One of the two plates of a desktop robot arm's upper arm, the side without a motor. Datum: the shoulder pivot, x toward the elbow, which is at x 80.

At the shoulder an M3 screw comes through a fixed support; at the elbow another comes through the forearm. Both have to be fixed in this plate and turn in the neighbour. Support and forearm leave 3.8 mm between their faces. A web joins this plate to the driven one: two tabs, 7.4 long and 3 thick, lie on the centre line at x 36.3 and 58.7, with an M3 screw at x 47.5.

The arm swings from 33° to 137° above forward. A wall's top corner stands 9.5 mm ahead of the shoulder and 4 mm below it.

Loads: 25 N at the elbow, and 0.09 N m through the web. Indoors, 200 a year.

With 3.8 mm between the neighbours, a 3 mm board runs with 0.4 mm on each side. It is laser-cut from MDF, about 18 mm wide at the shoulder and 15 mm at the elbow.

Both pivot holes are 2.6 mm, so the M3 screws cut their thread here and turn in the neighbour's larger hole. At the elbow 4.2 mm of board remains beyond the hole. 25 N on the screw gives 25 / (3 x 3) = 2.8 MPa.

The wall sets the shape of the heel. Its corner is 10.3 mm from the pivot, and a plain 18 mm plate would run 0.4 mm into it with the arm fully forward. I round the heel at 5.5 mm, so that it reaches only 9.5 mm and passes with 0.8 mm to spare, and scoop out the edge beyond it. This leaves a neck 12 mm high.

The web's tabs get slots of 7.6 x 3.2 mm, with a 3.2 mm screw hole midway.

The model, in build123d:

```python
"""Left upper arm."""

import math
from build123d import *

T = 3  # each batch is gauged, 3 to 3.2; the slots follow it
TAB_PLAY = 0.2
SLOT = T + TAB_PLAY  # takes a tab of the board
CLEAR = 3.2  # M3 clearance
PILOT = 2.6  # an M3 screw cuts its own thread
LINK = 80
HEEL, HEEL_R = 8.6, 5.5  # the upper arm's heel, which swings past the front wall's top edge
UPPER_WEB_AT = 47.5
WEB_TAB, WEB_TAB_AT = 7.4, 11.2


def polar(start, length, angle):
    return start[0] + length * math.cos(math.radians(angle)), start[1] + length * math.sin(math.radians(angle))


def outline(*corners):
    """A polygon; a third number rounds that corner."""
    with BuildSketch() as face:
        Polygon(*[corner[:2] for corner in corners], align=None)
        for x, y, radius in (corner for corner in corners if len(corner) == 3):
            fillet(face.vertices().sort_by_distance((x, y, 0))[0], radius)
    return face.sketch if face.face().normal_at().Z > 0 else Sketch([-face.face()])


def taper(a, radius_a, b, radius_b):
    """Two circles and the tangents between them."""
    along = math.degrees(math.atan2(b[1] - a[1], b[0] - a[0]))
    side = math.degrees(math.acos((radius_a - radius_b) / math.dist(a, b)))
    with BuildSketch() as face:
        with BuildLine():
            near = ThreePointArc(*[polar(a, radius_a, along + turn) for turn in (side, 180, -side)])
            far = ThreePointArc(*[polar(b, radius_b, along + turn) for turn in (-side, 0, side)])
            Line(near @ 1, far @ 0)
            Line(far @ 1, near @ 0)
        make_face()
    return face.sketch


def nearest(sketch, *points):
    return [sketch.vertices().sort_by_distance((*point, 0))[0] for point in points]


def web_seat():
    """Two slots for a web's tabs, and the hole for its screw."""
    with BuildSketch() as face:
        Circle(CLEAR / 2)
        with GridLocations(2 * WEB_TAB_AT, 0, 2, 1):
            Rectangle(WEB_TAB + TAB_PLAY, SLOT)
    return face.sketch


def holes(diameter, *points):
    with BuildSketch() as face:
        with Locations(*points):
            Circle(diameter / 2)
    return face.sketch


def upper_arm():
    with BuildSketch() as face:
        add(taper((3.3, 0), 9, (LINK - 2, 0), 7.5))
        add(outline((0, -10), (0, -HEEL), (6.5, -HEEL, HEEL_R), (8.3, -3.2, 2), (12, -3.2, 2.5), (21.5, -10)), mode=Mode.SUBTRACT)  # clears the front wall
        fillet(nearest(face, (0.6, -HEEL)), HEEL_R)
        fillet(nearest(face, (19.7, -8.7)), 6)
        with Locations((UPPER_WEB_AT, 0)):
            add(web_seat(), mode=Mode.SUBTRACT)
        add(holes(PILOT, (LINK, 0)), mode=Mode.SUBTRACT)
    return face.sketch


with BuildPart() as arm:
    with BuildSketch():
        add(upper_arm())
        Circle(PILOT / 2, mode=Mode.SUBTRACT)
    extrude(amount=T)

result = arm.part
```
